The motor of a robot joint is built aside and slid into the arm as one unit. This part carries the motor and keeps the gear's grease out. Datum: the joint's seam, z toward the motor.

- The arm's casting has a 170 mm bore with a seat at z 49; beyond that, 133 mm is free. It has twelve M6 threads on a 158 mm circle, the first at 15°.
- The gear's brim, 144 mm inside and 170 mm outside, presses on this part at z 41. The same M6 screws, of class 12.9, clamp both. The gear's peak of 738 N·m passes through the clamped faces, and up to 1090 N·m when the joint's brake slips.
- Lip seal 50 × 72 × 8 at z 41 to 49.
- Stator 115 mm across, z 57.5 to 107.5; windings reach 6.5 mm beyond each end. Its torque is 16.4 N·m.
- End cover from z 128, with a 2 mm spigot of 117.9 mm and M3 screws at radius 62 mm: 25, 145, 215 and 335°.
- Motor leads, 11 × 6 mm, leave at 232°.
- 800 a year.

Seal, stator and end cover must share one axis, so their seats are turned in one piece of 6061-T6. Aluminium also leads the motor's heat to the casting.

The flange is 8 mm thick and fills the space between brim and casting. Friction must pass 1090 / 0.079 / 12 = 1150 N at each M6 screw. Clamping with 10 kN, at a friction of 0.15, each passes 1500 N. An O-ring groove in its face, inside the screws, keeps grease from creeping along them.

The can is 131 mm across, 1 mm a side inside the free bore, with 8 mm of wall round the stator. A 2 mm ledge sets the stator's place, and 0.03 mm a side is left for adhesive. Toward the end cover the bore widens to 118 mm. That leaves 6.5 mm of wall, enough for the M3 threads.

A 14 mm wide slot from z 110 lets the leads out past the windings.

The part in build123d (millimetres):

```python
"""Motor housing 40."""

from collections import namedtuple
from dataclasses import dataclass
from math import cos, radians, sin
from build123d import *

CLEAR = {2: 2.4, 2.5: 2.9, 3: 3.4, 4: 4.5, 5: 5.5, 6: 6.6, 8: 9, 10: 11, 12: 13.5}
PORT_WALL = 7
PLAY, MIDDLE_PLAY, WIDE_PLAY = 0.02, 0.045, 0.06  # a side, off pilots: under 60 across, under 100, and larger


@dataclass(frozen=True)
class Port:
    """A socket that takes an output flange or a tube. Its radial screws lie under a rubber band."""
    r: float
    depth: float
    screw: int
    length: int
    count: int
    band: float
    row: float  # the screws from its face

    @property
    def bore(self):
        return self.r - PORT_WALL

    @property
    def spigot(self):
        return self.bore - pilot_play(2 * self.bore)


PORT_190 = Port(95, 17, 5, 14, 24, 15, 8)
BEARING_W = 7
WASHER_H = 1
RETAINER_T = 2
FLANGE_T = 8
FLANGE_SPIGOT = 2
LINING_T = 1
NUT_T = 3.5
NUT_GAP = 1
FLANGE_SCREWS_AT = (25, 145, 215, 335)
STANDOFF = 7
BOARD_T = 1.6
BRIM_SCREWS = 12
ENCODER_T = 2
ENCODER_GAP = 1.3
ENCODER_HUB = 5
O_RING_GROOVE = {1: (1.5, 0.75), 2: (2.5, 1.55)}  # by the cord: width and depth
Clutch = namedtuple("Clutch", "step flats face t room pin root tip blend")
Rear = namedtuple("Rear", "name journal waves bore tube tube_seat clutch nose_seal code reader board posts pillar tie slot leads_at leads_t pegs plugs legs")
LARGE = Rear("large", 30, 4, 25, 22, 8, Clutch(35, 32, 46, 2, 20.5, 45, 9, 2, 3), (28, 35, 4), 56, 24.3, 56, 46, 40, 20, 14, 232, 6,
             [(-10.9, -39.2), (10.9, -39.2)], {"in": (39, -16), "out": (39, 19), "fused": (17, 33), "motor": (0, -36), "brake": (5, 48)},
             {"U": ((-18, -36.5), 90), "V": ((0, -49.5), 180), "W": ((18, -36.5), 90)})
Gear = namedtuple("Gear", "d pcd screw length teeth_d spline_d spline_pcd spline_w out_screw out_length race_d race_w brim rated peak grams")
Motor = namedtuple("Motor", "d stack heads gap_d bore rim torque amps rpm grams")
Spring = namedtuple("Spring", "newtons t free height")
ORing = namedtuple("ORing", "bore cord")


class Drive:
    """One size of joint. z runs from the housing's seam into the housing."""

    def __init__(self, size, port, gear, motor, spring, rear, recess, clamp, boss, seal, cam_pcd, cam_screw, brim_ring, spline_ring):
        self.size, self.port, self.gear, self.motor, self.spring, self.rear = size, port, gear, motor, spring, rear
        self.boss, self.seal, self.cam_pcd, self.cam_screw, self.brim_ring, self.spline_ring = boss, seal, cam_pcd, cam_screw, brim_ring, spline_ring
        self.front = -recess  # the circular spline's face
        self.race = self.front + gear.spline_w + 1
        self.seat = self.race + gear.race_w + gear.brim
        self.shoulder = self.seat + clamp
        self.floor = self.seat + seal[2] + 1
        self.stack = self.floor + 1 + motor.heads
        self.leads = self.stack + motor.stack + motor.heads - 4
        self.flange = self.stack + motor.stack + rear.clutch.room
        self.nut = self.flange - RETAINER_T - NUT_GAP - NUT_T
        self.star = self.nut - 2 * rear.clutch.t - LINING_T
        self.pack = self.star - LINING_T - rear.clutch.t
        self.collar = self.pack - spring.height  # the springs' seat, just inside the magnet ring
        self.board = self.flange + FLANGE_T + STANDOFF
        self.washer = self.front - BEARING_W - WASHER_H
        self.pocket = self.washer - rear.nose_seal[2]
        self.nose = self.pocket - rear.tube_seat
        self.code = self.board + BOARD_T + ENCODER_GAP  # the wire tube's shoulder under the output encoder
        self.tail = self.code + ENCODER_T + ENCODER_HUB
        self.can = motor.d / 2 + 8
        self.can_screws = self.can - 3.5


SIZE_40 = Drive(40, PORT_190, Gear(170, 158, 6, 50, 102, 135, 122, 17, 8, 40, 144, 26, 4, 345, 738, 5100),
                Motor(115, 50, 6.5, 87, 72, 2.8, 8.2, 33, 2020, 2150), Spring(890, 1, 10.5, 8.2), LARGE, 7, 8, 14, (50, 72, 8), 40, 4, ORing(145, 2), ORing(106, 2))
DECK = 120
PLINTH_H = 40
CABINET_AT = (0, -390, DECK + PLINTH_H)
RAIL_AT = (94, 0, 200)
RAIL_H = 7.5
FIELD = {"Scanner cable": dict(enumerate(("WARN", "+24V", "RESET", "FAULT", "OSSD1", "OSSD2", "0V", "FE"), 1)),
         "Valve cable": dict(enumerate(("+24V", "BLOW", "0V", "VACUUM", "PRESSURE"), 1)),
         "Button cable": dict(enumerate(("START", "+24V", "LEFT", "RIGHT"), 1)), "Lamp cable": {1: "0V", 2: "BEACON"},
         **{f"Pallet sensor {k}": {1: "+24V", 3: "0V", 4: f"PALLET{k}"} for k in (4, 2, 1, 3)}}
LEVELS = {"+24V": 1, "0V": 2}
SIGNALS = [net for cores in FIELD.values() for net in cores.values() if net not in (*LEVELS, "FE")]
TERMINALS = ["FE", *SIGNALS, "FEED", "partition", "BOND", "L", "N", "PE", "PE out"]
TERMINAL = (54, 6.2, 60)
TERMINALS_FROM = -76
LEVEL_PITCH = 15
DOWN = (Align.CENTER, Align.CENTER, Align.MAX)
FLIP = Rot(180, 0, 0)
Bore = namedtuple("Bore", "place d depth kind sink pitch", defaults=("drill", 0, 0))


def pilot_play(d):
    return WIDE_PLAY if d >= 100 else MIDDLE_PLAY if d >= 60 else PLAY


def polar(r, angle):
    return r * cos(radians(angle)), r * sin(radians(angle))


def spread(count, start=0):
    return [start + 360 * k / count for k in range(count)]


def circle_of(r, angles, z=0, turn=Location()):
    return [Pos(*polar(r, a), z) * turn for a in angles]


def bores(places, *sizes, **more):
    return [Bore(place, *sizes, **more) for place in places]


def drill(holes):
    """Cuts these holes into the part that is being built."""
    for d, depth, sink in dict.fromkeys((h.d, h.depth, h.sink) for h in holes):
        with Locations(*[h.place * Pos(0, 0, 0.5 * bool(sink)) for h in holes if (h.d, h.depth, h.sink) == (d, depth, sink)]):
            Cylinder(d / 2, depth + 0.5 * bool(sink), align=DOWN, mode=Mode.SUBTRACT)
            if sink:
                Cone(d / 2 - 0.5, sink / 2 + 0.5, (sink - d) / 2 + 1, align=DOWN, mode=Mode.SUBTRACT)


def eased(points, edge=0.4):
    """A turned outline (r, z), anticlockwise, with a lead-in chamfer on each square outside corner."""
    out = []
    for a, b, c in zip(points[-1:] + points[:-1], points, points[1:] + points[:1]):
        u, v = Vector(b) - Vector(a), Vector(c) - Vector(b)
        if b[0] > 0 and u.normalized().cross(v.normalized()).Z > 0.95 and min(u.length, v.length) > 2.2 * edge > 0:
            out += [tuple(Vector(b) - u.normalized() * edge)[:2], tuple(Vector(b) + v.normalized() * edge)[:2]]
        else:
            out.append(b)
    return out


def half(points, place=Location()):
    """The half section of a round piece, to be revolved about z."""
    with BuildSketch(Plane.XZ) as section:
        Polygon(*points, align=None)
    return place * section.sketch


def ring(inner, outer, low, high, edge=0.3):
    return eased([(inner, low), (outer, low), (outer, high), (inner, high)], edge)


def gear_screws(s, z):
    return circle_of(s.gear.pcd / 2, spread(BRIM_SCREWS, 180 / BRIM_SCREWS), z, FLIP)


def motor_housing_outline(s):
    m, seal, top, rim = s.motor, s.seal[1] / 2, s.flange + FLANGE_SPIGOT, s.gear.d / 2 - pilot_play(s.gear.d)
    seat, heads, back = m.d / 2 + 0.03, m.d / 2 - m.rim + 0.7, m.d / 2 + 1.5
    return eased([(seal, s.seat), (rim, s.seat), (rim, s.shoulder), (s.can, s.shoulder), (s.can, top), (back, top), (back, s.stack + m.stack),
                  (seat, s.stack + m.stack), (seat, s.stack), (heads, s.stack), (heads, s.floor), (seal - 3, s.floor), (seal - 3, s.floor - 1), (seal, s.floor - 1)], 0.3)


def motor_housing_holes(s):
    return (bores(gear_screws(s, s.seat), CLEAR[s.gear.screw], s.shoulder - s.seat)
            + bores(circle_of(s.can_screws, FLANGE_SCREWS_AT, s.flange + FLANGE_SPIGOT), 3, 8, "tap"))


def lead_notch(s):
    """The way of the motor's leads past the brake."""
    with BuildSketch() as notch:
        with Locations(Rot(0, 0, s.rear.leads_at) * Pos(s.can, 0)):
            RectangleRounded(23, s.rear.slot, 0.32 * s.rear.slot)
    return notch.sketch


def o_ring_groove(o, face):
    """The half section of an O ring's groove, to both sides of this face."""
    (width, depth), middle = O_RING_GROOVE[o.cord], (o.bore + o.cord) / 2
    return half(ring(middle - width / 2, middle + width / 2, face - depth, face + depth, 0))


def on_rail(size, y):
    return Pos(RAIL_AT[0] - RAIL_H - size[0] / 2, y, RAIL_AT[2])


def terminal_place(name):
    return on_rail(TERMINAL, TERMINALS_FROM + TERMINALS.index(name) * TERMINAL[1])


def point(place, *at):
    return [round(v, 3) for v in (place * Pos(*at or (0, 0, 0))).position]


def clamp(block, side, level=0):
    """A screw clamp on top of a terminal (side 1) or under it (side -1)."""
    return point(Pos(CABINET_AT) * terminal_place(block), (level - 1) * LEVEL_PITCH, 0, side * TERMINAL[2] / 2)


s = SIZE_40

with BuildPart() as can:
    revolve(half(motor_housing_outline(s)), Axis.Z)
    revolve(o_ring_groove(s.brim_ring, s.seat), Axis.Z, mode=Mode.SUBTRACT)
    extrude(Pos(0, 0, s.leads) * lead_notch(s), 30, mode=Mode.SUBTRACT)
    drill(motor_housing_holes(s))

result = can.part
```
